- Carries the steering servo over a boat's jet intake. x = 0 at the transom, bow negative; y from the centreline; z up.
- Intake: flat pads at z = 14, out to y = ±84, with tapped M4 holes at x = -251 and -199, y = ±75. Between them its duct is 51 to each side and up to 92 high.
- Servo: case 40.4 x 20, ears with holes 49.5 x 10 apart; output down, on x = -215, y = 0, which is 10.1 aft of the case's middle. Its lead, 5 thick, leaves the case's after end, 4 below the top. Its horn's upper face must lie at z = 108, which is 14.6 below the ears' seat.
- Two pushrods are pinned to the horn at y = ±30, with screws driven from above.
- A switch panel ends at x = -270.
- Stall torque: 3.2 N m about the upright axis.
- Damp salt air; 40 a year.

The seat must be at z = 108 + 14.6 = 122.6, above a duct that leaves only its two sides free. A folded hat section does this in one piece of 1.9 mm 5052 sheet, laser-cut and bent four times.

The legs are 118 apart inside, which leaves 8 beside the duct. The feet reach y = ±84 and take four M4 screws. At stall each screw holds 3,200 / (4 x 79) = 10 N, so the load is light. The 70 length leaves about 10 to the switch panel.

An opening of 42 x 20.5 lets the case in from below, tilted, lead end first; it is then levelled and rises until its ears meet the underside. The lead sets the length: it is 5 thick, so 0.5 of play round the case would stop it, and even tilted the case needs about 41.3. Four 3.4 holes take M3 x 10 screws and lock nuts, which are tightened on the bench before the bridge goes in, so that nobody has to hold a nut above the servo in the boat. Clinch nuts would save holding them at all, but the holes' middles are 3.75 from the opening, where such a nut needs about 4.8: the edge would bulge and the nut could turn. Two 10 holes stand over the pushrod pins, for their screws and the key.

The model, in CadQuery:

```python
"""Servo bridge."""

import cadquery as cq

SKIN = 3

CLEAR = {2: 2.4, 3: 3.4, 4: 4.5, 5: 5.5, 6: 6.6, 8: 9}  # ISO 273 clearance holes

ROD_Y = 30
ROD_Z = 112
SHEET_T = 1.9
SOLE_T = 11
SOLE_TOP = SKIN + SOLE_T
SERVO_X, BRIDGE_X, BRIDGE_L, BRIDGE_HALF, BRIDGE_FOOT = -215, -225, 70, 59, 84
BRIDGE_SCREWS = [(BRIDGE_X + x, y) for x in (-26, 26) for y in (-75, 75)]
HORN_Z = ROD_Z - 4
SERVO_Z = HORN_Z + 14.6  # the underside of the bridge's top; the servo hangs output down
SERVO_CASE = (40.4, 20)
SERVO_HOLES = [(x, y) for x in (-34.85, 14.65) for y in (-5, 5)]
BRIDGE_PATH = [(-BRIDGE_FOOT, SOLE_TOP), (-BRIDGE_HALF, SOLE_TOP), (-BRIDGE_HALF, SERVO_Z), (BRIDGE_HALF, SERVO_Z), (BRIDGE_HALF, SOLE_TOP), (BRIDGE_FOOT, SOLE_TOP)]
BRIDGE_OUTSIDE = [
    (BRIDGE_FOOT, SOLE_TOP + SHEET_T),
    (BRIDGE_HALF + SHEET_T, SOLE_TOP + SHEET_T),
    (BRIDGE_HALF + SHEET_T, SERVO_Z + SHEET_T),
    (-BRIDGE_HALF - SHEET_T, SERVO_Z + SHEET_T),
    (-BRIDGE_HALF - SHEET_T, SOLE_TOP + SHEET_T),
    (-BRIDGE_FOOT, SOLE_TOP + SHEET_T),
]

bridge = (
    cq.Workplane("YZ", origin=(BRIDGE_X, 0, 0))
    .polyline(BRIDGE_PATH + BRIDGE_OUTSIDE)
    .close()
    .extrude(BRIDGE_L / 2, both=True)
)

# the insides of the bends, then the outsides
bridge = (
    bridge.edges("|X")
    .filter(lambda e: abs(e.Center().y) < BRIDGE_FOOT - 1 and SOLE_TOP + 1 < e.Center().z < SERVO_Z + 1)
    .fillet(SHEET_T)
)
bridge = (
    bridge.edges("|X")
    .filter(lambda e: abs(e.Center().y) < BRIDGE_FOOT - 1 and not SOLE_TOP + 1 < e.Center().z < SERVO_Z + 1)
    .fillet(2 * SHEET_T)
)
bridge = bridge.edges("|Z").filter(lambda e: abs(e.Center().y) > BRIDGE_FOOT - 1).fillet(4)

servo_opening = (
    cq.Workplane("XY", origin=(SERVO_X, 0, SERVO_Z))
    .moveTo(-10.1, 0)
    .rect(SERVO_CASE[0] + 1.6, SERVO_CASE[1] + 0.5)  # the case is tilted in, lead end first
    .extrude(SHEET_T)
    .edges("|Z")
    .fillet(1)
)
servo_screws = (
    cq.Workplane("XY", origin=(SERVO_X, 0, SERVO_Z))
    .pushPoints(SERVO_HOLES)
    .circle(CLEAR[3] / 2)  # for lock nuts: the opening is too near for clinch nuts
    .extrude(SHEET_T)
)
rod_holes = (
    cq.Workplane("XY", origin=(SERVO_X, 0, SERVO_Z))
    .pushPoints([(0, -ROD_Y), (0, ROD_Y)])
    .circle(5)  # the rods' pivot screws go in through these
    .extrude(SHEET_T)
)
foot_screws = (
    cq.Workplane("XY", origin=(0, 0, SOLE_TOP))
    .pushPoints(BRIDGE_SCREWS)
    .circle(CLEAR[4] / 2)
    .extrude(SHEET_T)
)

result = bridge.cut(servo_opening).cut(servo_screws).cut(rod_holes).cut(foot_screws)
```
